A small indoor robot needs an arm that carries one driven wheel and lets it swing 6° up and down on a spring. Take the axle's centre as datum. The pivot lies 97 mm ahead and 41.5 mm below: two flanged bushes, 12 mm outside, with 1 mm flanges, between cheeks 22.4 mm apart. The wheel's fixed axle is 16 mm with horizontal flats 14 mm apart and reaches 22 mm inward from its shoulder; a separate cap clamps it from below with two M6 screws, 15 mm ahead and behind. The spring's seat, on an M4 stud, is centred 40 mm behind and 28.5 mm above, its axis leaning 27° forward. A rubber stop 53 mm behind has its top 5.5 mm below the datum, and must end the downward swing. The tyre, centred 26 mm outboard of the shoulder, brings up to 290 N upward and 12 N m of motor torque. We need 600 a year.

The pivot, the axle's flats and the spring's seat have to stay true to each other, so I mill the whole outline from the side, with the axle's seat and the reamed 12 mm bore in one set-up. 6061-T6 cuts well and holds the threads. The arm is 20 mm thick, which with two flanges leaves 0.4 mm between the cheeks.

It is cranked: from the low pivot it rises to pass over the axle, so the wheel drops out downward when the cap is off. The tail's top slopes at 27°, square to the spring, and its underside meets the rubber stop at 6° down.

At 290 N the spring's end takes 290 × 97 / 154 = 183 N. On a 42 mm lever that bends the 14.5 × 20 mm left above the axle with 11 MPa, and the motor's 12 N m adds 17. The tyre, 36 mm beside the arm's middle, twists it with about 11. All this is little for the alloy. The inside corners have radii of at least 4.5 mm, for an 8 mm cutter.

The part in CadQuery (millimetres):

```python
"""Wheel arm. The constants count y from the axle, rearward, and z from the floor.
The finished arm has its origin at the pivot's centre, midway through its thickness, and its tail is turned 24 degrees down from how it sits in the robot."""

from math import cos, radians, sin, tan
import cadquery as cq

WHEEL_D = 165
AXLE_D = 16
AXLE_FLATS = 14
AXLE_Z = WHEEL_D / 2
ARM_T = 20
ARM_H = 20
PIVOT_Y = -97
PIVOT_Z = 41
BUSH_D = 12
ARM_TOP, TAIL_Y, TAIL_Z, ARM_LIE = 104, 58, 93, 24  # the arm is drawn along its bar, which slopes in the robot
CLAMP_HALF = 22
CLAMP_GAP = 0.6
CLAMP_SCREW_Y = 15
CLAMP_THREAD = 14
SPRING_Y = 40
SPRING_Z = 111
SPRING_LEAN = 27
TIE_THREAD = 10
PITCH = {3: 0.5, 4: 0.7, 5: 0.8, 6: 1, 8: 1.25}


def tapped(body, plane, d, depth, places):
    """Blind threads, with the tap drill three pitches deeper."""
    return (
        body.copyWorkplane(cq.Workplane(plane))
        .pushPoints(places)
        .cboreHole(d - PITCH[d], d, depth, depth + 3 * PITCH[d])
    )


def rounded(points):
    """A polygon; a third number is the radius of that corner."""
    corners = [(y, z) for y, z, r in points]
    outline = cq.Sketch().polygon(corners + corners[:1])
    for y, z, r in points:
        outline.vertices(cq.selectors.NearestToPointSelector((y, z, 0))).fillet(r).reset()
    return outline


def clamp_face():
    """Half of the clamp that squeezes the axle on its flats."""
    gap, flat, half = AXLE_Z + CLAMP_GAP / 2, AXLE_Z + AXLE_FLATS / 2, AXLE_D / 2 + 0.05
    return [
        (-half, gap, 0.8),
        (-half, flat, 4.5),
        (half, flat, 4.5),
        (half, gap, 0.8),
        (CLAMP_HALF, gap, 1),
    ]


def arm_outline():
    """From the pivot it rises over the axle; its tail slopes with the spring's seat."""
    h, rise, knee = ARM_H / 2, tan(radians(SPRING_LEAN)), -CLAMP_HALF - 4
    return rounded([
        (PIVOT_Y - h, PIVOT_Z - h, 9),
        (PIVOT_Y + h + 3, PIVOT_Z - h, 10),
        (knee, AXLE_Z + CLAMP_GAP / 2, 4.5),
        *clamp_face(),
        (CLAMP_HALF, TAIL_Z, 6),
        (TAIL_Y, TAIL_Z, 2),
        (TAIL_Y, SPRING_Z + (TAIL_Y - SPRING_Y) * rise, 2),
        (SPRING_Y - (SPRING_Z - ARM_TOP) / rise, ARM_TOP, 4.5),
        (knee, ARM_TOP, 10),
        (PIVOT_Y + h - 2, PIVOT_Z + h, 10),
        (PIVOT_Y - h, PIVOT_Z + h, 9),
    ])


CLAMP_SCREWS = [(0, -CLAMP_SCREW_Y), (0, CLAMP_SCREW_Y)]
CLAMP_PLANE = cq.Plane((0, 0, AXLE_Z + CLAMP_GAP / 2), (1, 0, 0), (0, 0, -1))
SPRING_FOOT = cq.Plane(
    (0, SPRING_Y, SPRING_Z),
    (1, 0, 0),
    (0, -sin(radians(SPRING_LEAN)), cos(radians(SPRING_LEAN))),
)

arm = (
    cq.Workplane("YZ", origin=(-ARM_T / 2, 0, 0))
    .placeSketch(arm_outline())
    .extrude(ARM_T)
    .moveTo(PIVOT_Y, PIVOT_Z)
    .circle(BUSH_D / 2)
    .cutThruAll()
)
arm = tapped(arm, CLAMP_PLANE, 6, CLAMP_THREAD, CLAMP_SCREWS)
arm = tapped(arm, SPRING_FOOT, 4, TIE_THREAD, [(0, 0)])

result = arm.translate((0, -PIVOT_Y, -PIVOT_Z)).rotate((0, 0, 0), (1, 0, 0), -ARM_LIE)
```
